The robot's right drive wheel stands out from the base body and needs a cover that keeps feet, skirts and mop strings away from it. It must come off from outside with a hand tool.

Measure outward from the robot's middle, fore and aft from the ankle axis, and up from the floor.
- Wheel: 170 mm diameter, 45 wide, edges rounded by 14, centre 197 out, 20 behind, 85 up. On its sprung arm it rises 13.5 mm and sinks 8.
- Chassis: its edge is 172 out, with M3 threads in it 90 up, at 102 ahead and 114 behind.
- Base body: its side is about 189 out at that height and curves inward above. The wheel's opening in it is 202 mm long and reaches 183 up. The front thread is reached through an 11 mm hole in the body's side, the rear one through the wheel's opening.
- Sills of 15 mm pass underneath.
- Doors are narrow, so stay within 280 mm of the middle.

It will be knocked by furniture. Fifty a year.

A bulged shell that meets a curved body all along its edge is easy to print and hard to form from sheet. So it is sintered in PA12, which takes knocks, with a 2.5 mm wall, and painted.

The shell reaches 251 mm out, well inside the limit. Its lower edge is 30 mm above the floor, twice the sill's height. Above the wheel it curves inward until it meets the body, where it is trimmed to leave a 0.5 mm seam. This hides the wheel opening down to the cover's lower edge.

Two hollow posts, 9 mm across, run from the outer wall to the chassis edge, one ahead of the wheel and one behind. An M3 screw sits deep in each and is driven from outside. The rear post is the tight one: it clears the tyre by 4.6 mm at rest and by about 3 mm with the wheel fully raised. The shell comes nearer still: the outer shoulder of the fully raised tyre passes about 1.7 mm beneath it.

A side panel, sunk by 0.6 mm, breaks up the large outer face. The wall is 1.9 mm thick there, where furniture strikes, and has 58% of the full wall's bending strength.

The part in build123d (millimetres):

```python
"""Right wheel cover."""

import math
from bisect import bisect
from dataclasses import dataclass, replace
from functools import cache
from itertools import accumulate
from build123d import *

BASE_WALL = 2.5
SEAM = 0.5
BASE_ROWS = ((8, 178, -299, 255, 3.3), (30, 184, -306, 262, 3.4), (55, 188, -310, 266, 3.5), (85, 189, -312, 268, 3.5), (120, 189, -310, 264, 3.5),
             (140, 188, -303, 252, 3.5), (151, 187, -285, 240, 3.5), (160, 185, -245, 226, 3.5), (169, 181, -195, 208, 3.5), (185, 169, -156, 174, 3.5),
             (204, 150, -122, 142, 3.5), (229, 124, -86, 108, 3.4), (256, 98, -50, 68, 3.2), (267, 76, -26, 42, 3.2), (271, 45, -4, 22, 3))
FENDER_ROWS = ((26, 234, -124, 134, 5), (40, 246, -136, 144, 5.5), (72, 251, -142, 150, 6), (110, 251, -139, 144, 6), (140, 247, -125, 127, 6),
               (167, 236, -102, 104, 5.5), (191, 206, -80, 84, 5), (223, 148, -46, 58, 4), (251, 100, -14, 32, 3.5), (261, 72, -2, 20, 3))
STYLE_STEP = 0.6  # the side panel lies this much deeper
FENDER_PANEL = ((237, 0), (237, 125, 160), (212, 215), (270, 215), (270, 0))
CHASSIS_Z = 86
CHASSIS_T = 8
CHASSIS_X = 172
FENDER_Z = 30


def eased(rows, count):
    """Rows at even steps, on curves through the given rows that never overshoot."""
    rows = [(*row, 0, 0)[:7] for row in rows]
    steps = [math.hypot(b[0] - a[0], max(abs(v - u) for u, v in zip(a[1:4], b[1:4]))) ** 0.7 for a, b in zip(rows, rows[1:])]
    rates = [[(v - u) / h for u, v in zip(a, b)] for a, b, h in zip(rows, rows[1:], steps)]
    slopes = [rates[0], *([2 * p * q / (p + q) if p * q > 0 else 0 for p, q in zip(a, b)] for a, b in zip(rates, rates[1:])), rates[-1]]
    run = [0, *accumulate(steps)]
    for i in range(count):
        s = run[-1] * i / (count - 1)
        k = min(bisect(run, s), len(steps)) - 1
        t, h = (s - run[k]) / steps[k], steps[k]
        yield [(1 + 2 * t) * (1 - t) ** 2 * a + t * (1 - t) ** 2 * h * p + t * t * (3 - 2 * t) * b + t * t * (t - 1) * h * q for a, b, p, q in zip(rows[k], rows[k + 1], slopes[k], slopes[k + 1])]


def girth(z, half, front, back, fullness, shift, slope, count=32):
    """Points round one row."""
    points = []
    for k in range(count):
        c, s = math.cos(2 * math.pi * (k + 5) / count), math.sin(2 * math.pi * (k + 5) / count)
        reach = (abs(c) ** fullness + abs(s) ** fullness) ** (-1 / fullness)
        y = (front + back) / 2 + (back - front) / 2 * s * reach
        points.append(Vector(shift + half * c * reach, y, z + slope * y))
    return points


@cache
def skin(rows, inset=0):
    """The smooth solid through the rows; with an inset, the room inside a wall of that thickness."""
    fine = list(eased(rows, min(2 * len(rows), 34)))
    net, wires = [girth(*row) for row in fine], []
    for i, ring in enumerate(net):
        below, above = net[max(i - 1, 0)], net[min(i + 1, len(net) - 1)]
        points = [p - (ring[(j + 1) % len(ring)] - ring[j - 1]).cross(above[j] - below[j]).normalized() * inset for j, p in enumerate(ring)]
        if i in (0, len(net) - 1):
            slope = fine[i][6]
            level = sum(p.Z - slope * p.Y for p in points) / len(points)
            points = [Vector(p.X, p.Y, level + slope * p.Y) for p in points]
        wires.append(Wire([Edge.make_spline(points, periodic=True, parameters=list(range(len(points) + 1)))]))
    return Solid.make_loft(wires)


UP = Location()
LEFT = Plane.YZ.location
RIGHT = Rot(0, 0, 180) * LEFT
BOTH = (1, -1)
CUT, KEEP = Mode.SUBTRACT, Mode.INTERSECT
FAR = 600


def sideways(side):
    return LEFT if side > 0 else RIGHT


def facing(plane, wire):
    face = Face(wire)
    return plane * (face if face.normal_at().Z > 0 else -face)


def profile(plane, *corners):
    """A polygon on the plane; a corner (u, v, r) is rounded."""
    points, ends, edges = [Vector(*corner[:2]) for corner in corners], [], []
    for k, corner in enumerate(corners):
        here = points[k]
        back, ahead = (points[k - 1] - here).normalized(), (points[(k + 1) % len(points)] - here).normalized()
        radius, half = corner[2] if len(corner) > 2 else 0, math.radians(back.get_angle(ahead)) / 2
        ends.append((here + back * radius / math.tan(half), here + ahead * radius / math.tan(half)))
        if radius:
            edges.append(Edge.make_three_point_arc(ends[k][0], here + (back + ahead).normalized() * radius * (1 / math.sin(half) - 1), ends[k][1]))
    edges += [Edge.make_line(ends[k - 1][1], ends[k][0]) for k in range(len(ends)) if (ends[k - 1][1] - ends[k][0]).length > 1e-6]
    return facing(plane, Wire.combine(edges)[0])


def prism(face, depth):
    return Solid.extrude(face, face.normal_at() * depth)


def block(x=(-FAR, FAR), y=(-FAR, FAR), z=(-FAR, FAR)):
    return Solid.make_box(x[1] - x[0], y[1] - y[0], z[1] - z[0], Plane((x[0], y[0], z[0])))


def rod(d, z0, z1, place=UP):
    return Solid.make_cylinder(d / 2, z1 - z0, Plane(place * Pos(0, 0, z0)))


def round_body(*corners, place=UP):
    """A body of revolution from its (radius, z) corners."""
    return place * Solid.revolve(profile(Plane.XZ, *corners), 360, Axis.Z)


CLEARANCE = {2: 2.4, 2.2: 2.6, 2.5: 2.9, 2.9: 3.4, 3: 3.4, 3.9: 4.5, 4: 4.5, 5: 5.5, 6: 6.6}
HEAD_D = {2: 3.8, 2.2: 4.2, 2.5: 4.5, 2.9: 5.5, 3: 5.5, 3.9: 7.4, 4: 7, 5: 8.5, 6: 10}


@dataclass(frozen=True)
class Screws:
    """Screws of one size. Each seat is the face that a head bears on, and grip is the thickness clamped."""
    name: str
    grip: float
    seats: list

    kind = property(lambda s: s.name.split()[0])
    d = property(lambda s: float(s.name.split()[1].lstrip("M").split("x")[0]))
    length = property(lambda s: float(s.name.split("x")[1]))

    def placed(self, place):
        return replace(self, seats=[place * seat for seat in self.seats])

    def seen_from(self, place):
        return self.placed(place.inverse())


def screws(name, grip, mouths):
    """Screws given by the mouths of the threads that they go into."""
    return Screws(name, grip, [mouth * Pos(0, 0, grip) for mouth in mouths])


def clearance_holes(*sets, sunk=0):
    """Holes through the clamped piece: countersunk, or counterbored by sunk."""
    tools = []
    for s in sets:
        r, head = CLEARANCE[s.d] / 2, 1.12 * s.d if s.kind == "ISO10642" else HEAD_D[s.d] / 2 + 0.3
        top = [(r, r - head), (head + 0.5, 0.5)] if s.kind == "ISO10642" else [(r, 0), (head, 0), (head, sunk)] if sunk else [(r, 0)]
        tools += [round_body((0, -s.grip), (r, -s.grip), *top, (0, top[-1][1]), place=seat) for seat in s.seats]
    add(tools, mode=CUT)


def posts(s, reach):
    """Hollow posts from a cover's wall to the frame: the screws go in from outside."""
    return [rod(HEAD_D[s.d] + 3.5, -s.grip, reach, seat) for seat in s.seats]


FENDER_SCREWS = {s: screws("ISO4762 M3x8", 3, [Pos(s * CHASSIS_X, y, CHASSIS_Z + CHASSIS_T / 2) * sideways(s) for y in (-102, 114)]) for s in BOTH}


@cache
def make_left_wheel_cover():
    with BuildPart() as cover:
        add(skin(FENDER_ROWS))
        add(skin(FENDER_ROWS, BASE_WALL), mode=CUT)
        add(block((90, FAR), z=(FENDER_Z, FAR)), mode=KEEP)
        add(skin(BASE_ROWS, -SEAM), mode=CUT)
        add(prism(profile(Plane.XZ.offset(-200), *FENDER_PANEL), 400).cut(skin(FENDER_ROWS, STYLE_STEP)), mode=CUT)
        add([post & skin(FENDER_ROWS, BASE_WALL / 2) for post in posts(FENDER_SCREWS[1], 90)])
        clearance_holes(FENDER_SCREWS[1], sunk=90)
    return cover.part


part = make_left_wheel_cover()
plane = Plane.YZ

with BuildPart() as piece:
    mirror(part, about=plane)

result = piece.part
```
